This frame carries everything in a 1.33 kg folding quadcopter, 2,000 a year; positions are x/y/z in mm, x forward, z up. Four 15.2 mm hinge barrels enter its flat sides, y ±28, along axes through 54/±41/79 in direction -0.47/±0.87/0.16, with M2.5 screws at x/z 71/85.5, 70/65.5 and 51.6/66.1, the rear pair turned half round about the y line at z 73.5; each arm lifts 8 N, 179 from its hinge. It holds covers at z 90 (84 from x -44 to -10) and 56, by M2 screws at -84 and 42/±22; a board under z 66, by M2 at -35 and 26/±20.5, its 7.5 W processor, 23 square, topping at -4/0/68.4; a 25 mm fan at 20/0/80; fisheye cameras at 54/±9/88 and 56; a truss at 83.5/±20/65 and 84.5; a 5 mm grommet at 80/8/69; a 22x8 tail socket on z 56; 8 mm magnets at -92/±12/78; USB, 13x7.2, at 12/28/67.7; card, 14x4.4, at -9/28/63.2.

The frame has to join four hinges stiffly and cool a processor, so one metal part does both. At 2,000 a year a die casting in A380 pays for its die and gives posts and fins at no extra work.

A 1.4 mm deck at z 71 ties the sides together. Under it a raised pad comes down to z 69.4, which leaves 1 mm over the processor for a soft thermal pad. Above it stand seven fins, 46 mm long, in the fan's air. Cross walls at x -43 and 36.5 close the duct, and six slots in each side let the air out.

The side walls are 1.9 mm at the deck, but 3.5 mm at the hinges, where the M2.5 screws need the length of thread. The barrels' 15.3 mm holes are oblique and can't be drawn from the die, so they are drilled in a jig. Columns and posts are tapped from above and below. The grommet's hole is a slot open to the lower rim, so that the gimbal's lead comes out with its plug on.

The part in FreeCAD (millimetres):

```python
"""Chassis."""

import math
import FreeCAD as App
import Part
from FreeCAD import Vector

DRAFT = 1  # degrees
PITCHES = {1.6: 0.35, 2: 0.4, 2.5: 0.45, 3: 0.5}  # ISO coarse threads
GLUE_GAP = 0.2  # on the diameter
SIDES = (1, -1)  # left, right
TAIL_X, NOSE_X, HALF_W, CORNER_R = -92, 80, 28, 4
SILL_Z = 56
DECK_Z = 71
WAIST_Z = 84
RIM_Z = 90
WAIST_X, WAIST_RAMP = (-44, -10), 6
WALL, HINGE_WALL, HINGE_WALL_X, DECK_T = 1.9, 3.5, 47, 1.4
DUCT_X, DUCT_WALL = (-43, 36.5), 1.6  # cross walls of the cooling duct
COLUMNS, COLUMN_D = [(x, s * 22) for x in (-84, 42) for s in SIDES], 5.6  # carry both covers
THREAD_DEPTH = 6
VENT_X, VENT_PITCH, VENT_COUNT, VENT_W, VENT_Z = -37, 4.4, 6, 2.2, 76
FIN_X, FIN_Y, FIN_T, FIN_TOP = (-13, 33), (-20, -15, -5, 0, 5, 15, 20), 1.4, 79.5
FAN_AT = (20, 0, 80)
FAN_HOLES = 20
FAN_SCREWS = [(FAN_AT[0] + s * FAN_HOLES / 2, s * FAN_HOLES / 2) for s in SIDES]
EYE_X, EYE_UP_Z, EYE_EARS = 54, 88, 9  # the two fisheye cameras of the body
TRUSS_POSTS, TRUSS_POST_D = [(83.5, s * 20) for s in SIDES], 6.2
GIMBAL_PORT, GIMBAL_PORT_D = (NOSE_X, 8, 69), 5  # a slot from the sill, so that the gimbal comes off with its plug
GROMMET_D = 8
GROMMET_SEAT = 1.75
USB_AT, USB_WINDOW = (12, HALF_W, 67.7), (13, 7.2)  # takes the largest USB Type-C overmould, 12.35 x 6.5
CARD_AT, CARD_WINDOW = (-9, HALF_W, 63.2), (14, 4.4)  # for a microSD card and a fingernail
BOARD_T = 1.6
MAIN_Z = 64.4
MAIN_POSTS = [(x, s * 20.5) for x in (-35, 26) for s in SIDES]
CHIP_AT = (-4, 0)
CHIP_SIZE = 23
CHIP_H = 2.4
PAD_T = 1
PLUG_W = 22
PLUG_H = 8
MAGNET_D = 8
MAGNET_Y = 12
MAGNET_Z = 78
HINGE = Vector(54, 41, 79)  # front left; the rear ones are the front ones turned over about the level of ARM_LEVEL
ARM_LEVEL = 73.5
ARM_SWEEP = 32
FOLD_RISE = 9  # a folded front arm rises by this over the rear hinge, a rear one dips under the front hinge
ARM_WAY = Vector(math.sin(math.radians(ARM_SWEEP)), math.cos(math.radians(ARM_SWEEP)), 0)
HINGE_AXIS = (ARM_WAY + Vector(-math.cos(math.radians(FOLD_RISE)), 0, math.sin(math.radians(FOLD_RISE)))).normalize()
BARREL_D = 15.2
EARS = [(71, 85.5), (70, 65.5), (51.6, 66.1)]
LOWER_Z = 65
UPPER_Z = 84.5
X, Y, Z = Vector(1, 0, 0), Vector(0, 1, 0), Vector(0, 0, 1)


def slope(depth, degrees=DRAFT):
    return depth * math.tan(math.radians(degrees))


def polar(radius, count, start=0):
    return [(radius * math.cos(a), radius * math.sin(a)) for a in (math.radians(start + 360 * k / count) for k in range(count))]


def both_sides(half):
    """A symmetric run of corners from those with a positive first figure."""
    return [*half, *[(-p[0], *p[1:]) for p in reversed(half) if p[0]]]


def about_x(half):
    """A symmetric run of corners from those on the left."""
    return [*half, *[(p[0], -p[1], *p[2:]) for p in reversed(half) if p[1]]]


def anticlockwise(corners):
    area = sum(a[0] * b[1] - a[1] * b[0] for a, b in zip(corners, [*corners[1:], corners[0]]))
    return list(corners) if area > 0 else list(reversed(corners))


def outline(corners, radius=0, on=App.Placement(), inset=0):
    """A polygon with round corners; a corner's third figure is its own radius."""
    corners = anticlockwise(corners)
    points = [Vector(c[0], c[1], 0) for c in corners]
    runs = []
    for k, c in enumerate(corners):
        before = (points[k] - points[k - 1]).normalize()
        after = (points[(k + 1) % len(points)] - points[k]).normalize()
        turn, spread_out = before.cross(after).z, 1 + before.dot(after)
        corner = points[k] + (Z.cross(before) + Z.cross(after)) * (inset / spread_out)
        r = c[2] if len(c) > 2 else radius
        if r:
            bend = math.copysign(1, turn)
            r -= bend * inset
            reach = r * abs(turn) / spread_out
            start, end = corner - before * reach, corner + after * reach
            centre = start + Z.cross(before) * (bend * r)
            middle = centre + (corner - centre).normalize() * r
            runs.append([on.multVec(p) for p in (start, middle, end)])
        else:
            runs.append([on.multVec(corner)])
    edges = []
    for k, run in enumerate(runs):
        edges.append(Part.LineSegment(runs[k - 1][-1], run[0]).toShape())
        if len(run) > 1:
            edges.append(Part.Arc(*run).toShape())
    return Part.Wire(edges)


def panel(xs, ys):
    return [(xs[0], ys[0]), (xs[1], ys[0]), (xs[1], ys[1]), (xs[0], ys[1])]


def belted(circles, on):
    """The outline of a belt round circles (x, y, radius), taken anticlockwise."""
    following = [*circles[1:], circles[0]]
    outs = [math.atan2(v - y, u - x) - math.acos((r - s) / math.hypot(u - x, v - y)) for (x, y, r), (u, v, s) in zip(circles, following)]

    def point(circle, angle):
        x, y, r = circle
        return on.multVec(Vector(x + r * math.cos(angle), y + r * math.sin(angle), 0))

    edges = []
    for a, b, out, off in zip(circles, following, outs, [*outs[1:], outs[0]]):
        middle = out + (off - out) % (2 * math.pi) / 2
        edges.append(Part.LineSegment(point(a, out), point(b, out)).toShape())
        edges.append(Part.Arc(point(b, out), point(b, middle), point(b, off)).toShape())
    return Part.Wire(edges)


def level(z):
    return App.Placement(Vector(0, 0, z), App.Rotation())


def across(x):
    """Profiles in y and z."""
    return App.Placement(Vector(x, 0, 0), App.Rotation(Vector(1, 1, 1), 120))


def along(y):
    """Profiles in x and z."""
    return App.Placement(Vector(0, y, 0), App.Rotation(X, 90))


def extrude(wire, way):
    return Part.Face(wire).extrude(way)


def tapered(corners, z, height, radius=0, draft=DRAFT):
    """A prism from the level z, up or down, that narrows by the draft."""
    start = outline(corners, radius, level(z))
    end = outline(corners, radius, level(z + height), slope(abs(height), draft))
    return Part.makeLoft([start, end], True, True)


def spread(corners, below, above, radius=0, draft=DRAFT):
    """Extrudes an outline on the parting line both ways, with draft."""
    return [tapered(corners, DECK_Z, above, radius, draft), tapered(corners, DECK_Z, -below, radius, draft)]


def posts(places, way, d, length, draft=0):
    """Round bosses or holes that start at these places and narrow by the draft."""
    if draft:
        return [Part.makeCone(d / 2, d / 2 - slope(length, draft), length, Vector(*p), way) for p in places]
    return [Part.makeCylinder(d / 2, length, Vector(*p), way) for p in places]


def tapped(places, way, size, depth):
    """Blind threads, drilled three pitches deeper."""
    return posts(places, way, size, depth) + posts(places, way, size - PITCHES[size], depth + 3 * PITCHES[size])


def at_z(points, z):
    return [(x, y, z) for x, y in points]


def hinge_frame(side):
    axis = Vector(HINGE_AXIS.x, side * HINGE_AXIS.y, HINGE_AXIS.z)
    return App.Placement(Vector(HINGE.x, side * HINGE.y, HINGE.z), App.Rotation(Z, axis))


def place(frame, *point):
    return frame.multVec(Vector(*point))


def way(frame, *direction):
    return frame.Rotation.multVec(Vector(*direction))


TO_REAR = App.Placement(Vector(0, 0, 2 * ARM_LEVEL), App.Rotation(Y, 180))
ARMS = [(end, side) for end in (App.Placement(), TO_REAR) for side in SIDES]
HINGES = [end * hinge_frame(side) for end, side in ARMS]
EAR_SEATS = [end * App.Placement(Vector(x, side * HALF_W, z), App.Rotation(Z, Y * side)) for end, side in ARMS for x, z in EARS]
WALL_Z = (HALF_W - HINGE.y) / HINGE_AXIS.y  # where the hinge axis meets the chassis


def rim_line(low):
    """The chassis from the side, down to low."""
    return [(TAIL_X - 9, low), (NOSE_X + 9, low), (NOSE_X + 9, RIM_Z), (WAIST_X[1] + WAIST_RAMP, RIM_Z), (WAIST_X[1], WAIST_Z), (WAIST_X[0], WAIST_Z), (WAIST_X[0] - WAIST_RAMP, RIM_Z), (TAIL_X - 9, RIM_Z)]


def chassis_body():
    """The outer form; only its ends have draft, both ways from the deck."""
    halves = []
    for height in (SILL_Z - DECK_Z, RIM_Z - DECK_Z):
        ends = slope(abs(height))
        tail = outline(panel((TAIL_X, NOSE_X + 9), (-HALF_W, HALF_W)), CORNER_R, level(DECK_Z))
        nose = outline(panel((TAIL_X - 9, NOSE_X), (-HALF_W, HALF_W)), CORNER_R, level(DECK_Z))
        halves.append(extrude(tail, Vector(ends, 0, height)).common(extrude(nose, Vector(-ends, 0, height))))
    return halves[0].fuse(halves[1]).removeSplitter()


def chassis_room():
    thin, thick = HALF_W - WALL, HALF_W - HINGE_WALL
    ends = WALL + 0.2
    plan = about_x([(NOSE_X - ends, thick), (HINGE_WALL_X, thick), (HINGE_WALL_X - 3, thin), (3 - HINGE_WALL_X, thin), (-HINGE_WALL_X, thick), (TAIL_X + ends, thick)])
    return spread(plan, DECK_Z - SILL_Z + 1, RIM_Z - DECK_Z + 1, 2, -DRAFT)


def socket_notch(x):
    return outline(both_sides([(PLUG_W / 2 + 0.7, SILL_Z - 1, 0), (PLUG_W / 2 + 0.3, SILL_Z + PLUG_H + 0.4, 0.3)]), on=across(x))


def chassis_casting():
    deck_top, inner = DECK_Z + DECK_T, HALF_W - 1
    down, up = DECK_Z - SILL_Z, RIM_Z - DECK_Z
    walls = chassis_body().cut(chassis_room())
    # deck: heat sink, and the stiff link between the arms
    deck = [(EYE_X + 1, EYE_EARS + 1), (DUCT_X[1] + 1.5, EYE_EARS + 1), (DUCT_X[1] + 1.5, inner), (DUCT_X[0] - 1.5, inner)]
    added = [extrude(outline(about_x(deck), on=level(DECK_Z)), Z * DECK_T)]
    for x in DUCT_X:
        added.append(tapered(panel((x - DUCT_WALL / 2 - 0.1, x + DUCT_WALL / 2 + 0.1), (-inner, inner)), deck_top, RIM_Z - deck_top))
    for y in FIN_Y:
        added.append(tapered(panel(FIN_X, (y - FIN_T / 2, y + FIN_T / 2)), deck_top, FIN_TOP - deck_top, 0.5))
    fan_posts = [(FAN_AT[0] + x, y) for x, y in polar(FAN_HOLES / math.sqrt(2), 4, 45)]
    added += posts(at_z(fan_posts, deck_top), Z, 5.2, FAN_AT[2] - deck_top, DRAFT)
    added += posts(at_z(MAIN_POSTS, DECK_Z), -Z, 5, DECK_Z - MAIN_Z - BOARD_T, DRAFT)
    added += posts(at_z(MAIN_POSTS, deck_top), Z, 5, 2, DRAFT)
    pad = [[c + s * (CHIP_SIZE / 2 + 1) for s in (-1, 1)] for c in CHIP_AT]
    added.append(tapered(panel(*pad), DECK_Z, MAIN_Z + BOARD_T + CHIP_H + PAD_T - DECK_Z, 2, 10))
    # columns for the covers, the two body cameras and the nose truss
    for x, y in COLUMNS:
        s, r = math.copysign(1, y), COLUMN_D / 2
        added += spread([(x - r, y - s * r, r - 0.1), (x + r, y - s * r, r - 0.1), (x + r, s * inner), (x - r, s * inner)], down, up)
    eyes = [(EYE_X, s * EYE_EARS, DECK_Z) for s in SIDES]
    added += posts(eyes, -Z, 5, down, DRAFT)
    added += posts(eyes, Z, 5, EYE_UP_Z - DECK_Z, DRAFT)
    for x, y in TRUSS_POSTS:
        r = TRUSS_POST_D / 2
        added += spread([(NOSE_X - 1.2, y - r), (x + r, y - r, r - 0.1), (x + r, y + r, r - 0.1), (NOSE_X - 1.2, y + r)], DECK_Z - LOWER_Z, UPPER_Z - DECK_Z)
    casting = walls.fuse(added).removeSplitter()
    casting = casting.common(extrude(outline(rim_line(SILL_Z - 1), on=along(-HALF_W - 1)), Y * (2 * HALF_W + 2)))
    # seat and slot of the gimbal's grommet
    _, y, z = GIMBAL_PORT
    r = GIMBAL_PORT_D / 2
    cuts = spread(panel((NOSE_X - 4, NOSE_X - GROMMET_SEAT), (y - GROMMET_D / 2 - 1, y + GROMMET_D / 2 + 1)), down + 1, up + 1, 0.5, -0.6)
    cuts.append(extrude(belted([(y, z, r), (y, SILL_Z, r + slope(z - SILL_Z))], across(NOSE_X + 0.2)), X * (-GROMMET_SEAT - 0.4)))
    # air outlets, USB port, card slot, way for the battery socket and the fan's lead
    for s in SIDES:
        for k in range(VENT_COUNT):
            x = VENT_X + k * VENT_PITCH
            vent = panel((x - VENT_W / 2, x + VENT_W / 2), (VENT_Z, 2 * WAIST_Z - VENT_Z))
            cuts.append(extrude(outline(vent, 1, along(s * (HALF_W - WALL / 2) - WALL / 2 - 0.5)), Y * (WALL + 1)))
    for (x, y, z), (w, h) in ((USB_AT, USB_WINDOW), (CARD_AT, CARD_WINDOW)):
        cuts.append(extrude(outline(panel((x - w / 2, x + w / 2), (z - h / 2, z + h / 2)), 1.2, along(y)), Y * -WALL))
    cuts.append(extrude(socket_notch(TAIL_X - 1), X * (WALL + 1.5)))
    cuts.append(extrude(outline([(-17.3, RIM_Z + 1), (-17, RIM_Z - 4, 1), (-14, RIM_Z - 4, 1), (-13.7, RIM_Z + 1)], on=across(DUCT_X[1] - 1.2)), X * 2.4))
    return casting.cut(cuts)


CHASSIS_TOP_THREADS = [(COLUMNS, RIM_Z, 2), ([(EYE_X, s * EYE_EARS) for s in SIDES], EYE_UP_Z, 2), (TRUSS_POSTS, UPPER_Z, 2.5), (FAN_SCREWS, FAN_AT[2], 2.5)]
CHASSIS_SILL_THREADS = [(COLUMNS, SILL_Z, 2), ([(EYE_X, s * EYE_EARS) for s in SIDES], SILL_Z, 2), (TRUSS_POSTS, LOWER_Z, 2.5), (MAIN_POSTS, MAIN_Z + BOARD_T, 2)]
BLIND_DEPTH = {FAN_AT[2]: 5, MAIN_Z + BOARD_T: 4.5}  # threads that end short of the deck's far face

holes = []
for threads, down in ((CHASSIS_TOP_THREADS, -Z), (CHASSIS_SILL_THREADS, Z)):
    for points, z, size in threads:
        holes += tapped(at_z(points, z), down, size, BLIND_DEPTH.get(z, THREAD_DEPTH))
for frame in HINGES:  # pilots of the hinge housings
    holes += posts([place(frame, 0, 0, WALL_Z + 5)], way(frame, 0, 0, -1), BARREL_D + 0.1, 14)
for seat in EAR_SEATS:
    holes += posts([seat.Base], way(seat, 0, 0, -1), 2.5, HINGE_WALL + 0.5)
holes += posts([(TAIL_X, s * MAGNET_Y, MAGNET_Z) for s in SIDES], X, MAGNET_D + GLUE_GAP, 3)

result = chassis_casting().cut(holes)
Part.show(result)
```
